- Sits on the front end of a toy gearbox's shaft and carries whichever wheel, rotor or propeller the child chooses.
- Datum: z = 0 where the driven piece seats, z outward.
- Shaft: 1.2 mm steel, ending at z = 0.5, knurled over its last 1.8 mm. The hub is pushed on by thumb, with 40 N at most.
- Driven pieces: bore 2.9 mm, 5.2 mm deep, with a slit 1.3 mm wide across it. They must be driven positively and come off at about 10 N, leaving the hub in place.
- Windmill rotor: the roots of its blades, 1.2 mm thick, lie behind the wheel, from z = 0 to z = -1.2, and reach in to 3.3 mm from the axis.
- Gearbox: nose face at z = -3, with a 4.8 mm hole; an inner bearing post at z = -7.6. The hub limits the shaft's backward travel.
- Torque 0.2 mN m; side load up to 15 N at z = 0.
- Quantity: 200,000 a year.

Two grips of different strength are needed. Inside, the bore slides over the shaft and is tight only on the 1.8 mm of knurl, for an estimated 35 N. Outside, a peg 3 mm across at its root spreads the 2.9 mm slit bore by 0.1 mm, which lets go near 10 N. So the wheel leaves and the hub stays.

Beyond its root the peg drops to 2.85 mm and only guides. A key 1.1 mm wide enters the slit and takes the torque.

A 3.8 mm boss passes through the nose hole and lengthens the seat on the shaft. It ends 0.2 mm short of the post, which stops the shaft moving back. The 10 mm flange in front of it stays clear, 0.4 mm off the nose. A collar 5.4 mm across and 1.2 mm long holds the wheel off the flange by the thickness of the blades' roots, and stays 0.6 mm clear of their ends. The steel reaches past the wheel's seat, so it carries the side load there instead of the plastic.

It is an ABS moulding, parted under the flange, with one core pin for the bore.

The part in build123d (millimetres):

```python
"""Drive hub."""

from math import radians, tan
from build123d import *

DRAFT = 1
PEG = 3.0
LEAD_IN = 0.3
SHAFT_D = 1.2
SHAFT_X = -21.0
SHAFT_L = 45.0
SHAFT_TIGHT, SHAFT_GUIDE, KNURL_L = 0.015, 0.04, 1.8
HUB_X, HUB_FLANGE, HUB_COLLAR, HUB_BOSS = 23.5, (10.0, 1.4), (5.4, 1.2), (3.8, 4.8)  # diameter and length
DRIVE_PEG_L, KEY_W, KEY_R, KEY_H = 5.0, 1.1, 2.3, 1.6  # key
DRIVE_TIP_D = 2.85


def block(x0, x1, y0, y1, z0, z1, r=0, draft=DRAFT):
    """A pad or pocket with these sizes at z0, narrowing toward z1 by the draft."""
    with BuildPart() as pad:
        for z, less in ((z0, 0), (z1, abs(z1 - z0) * tan(radians(draft)))):
            with BuildSketch(Plane.XY.offset(z)), Locations(((x0 + x1) / 2, (y0 + y1) / 2)):
                size = abs(x1 - x0) - 2 * less, abs(y1 - y0) - 2 * less
                RectangleRounded(*size, r - less) if r else Rectangle(*size)
        loft(ruled=True)
    return pad.part


def turned(profile, start, way):
    """A round feature: (radius, distance) points, revolved about a line."""
    with BuildPart() as part:
        with BuildSketch(Plane.XZ):
            Polygon((0, profile[0][1]), *profile, (0, profile[-1][1]), align=None)
        revolve(axis=Axis.Z)
    return Plane(start, z_dir=way).location * part.part


def rod(start, end, d, draft=0):
    way = Vector(end) - Vector(start)
    return turned([(d / 2, 0), (d / 2 - way.length * tan(radians(draft)), way.length)], start, way)


def shaft_bore(start, end):
    """A blind bore along z that slides over a shaft and grips its knurled end."""
    free, tight, depth = (SHAFT_D + SHAFT_GUIDE) / 2, (SHAFT_D - SHAFT_TIGHT) / 2, end - start
    grip = depth - KNURL_L
    return turned([(free + LEAD_IN * 0.6, 0), (free, LEAD_IN), (free, grip - LEAD_IN), (tight, grip), (tight, depth)], (0, 0, start), (0, 0, 1))


def drive_peg():
    """The hub's peg: a keyed root that spreads a collet, and a thinner tip with a ball end."""
    with BuildPart() as part:
        add(turned([(PEG / 2, 0), (PEG / 2, KEY_H), (DRIVE_TIP_D / 2, KEY_H + 0.5), (DRIVE_TIP_D / 2, DRIVE_PEG_L)], (0, 0, 0), (0, 0, 1)))
        fillet(part.edges().sort_by(Axis.Z)[-1], DRIVE_TIP_D / 2 - LEAD_IN)
        add(block(-KEY_W / 2, KEY_W / 2, 0, KEY_R, 0, KEY_H, draft=0))
    return part.part


flange_z = -HUB_COLLAR[1] - HUB_FLANGE[1]
boss_z = flange_z - HUB_BOSS[1]
with BuildPart() as hub:
    with Locations((0, 0, flange_z)):
        Cylinder(HUB_FLANGE[0] / 2, HUB_FLANGE[1], align=(Align.CENTER, Align.CENTER, Align.MIN))
    fillet(hub.edges().sort_by(Axis.Z)[-1], 0.7)
    add(rod((0, 0, -HUB_COLLAR[1]), (0, 0, 0), HUB_COLLAR[0]))
    add(rod((0, 0, flange_z), (0, 0, boss_z), HUB_BOSS[0], DRAFT))
    add(drive_peg())
    add(shaft_bore(boss_z, SHAFT_X + SHAFT_L - HUB_X), mode=Mode.SUBTRACT)

result = hub.part
```
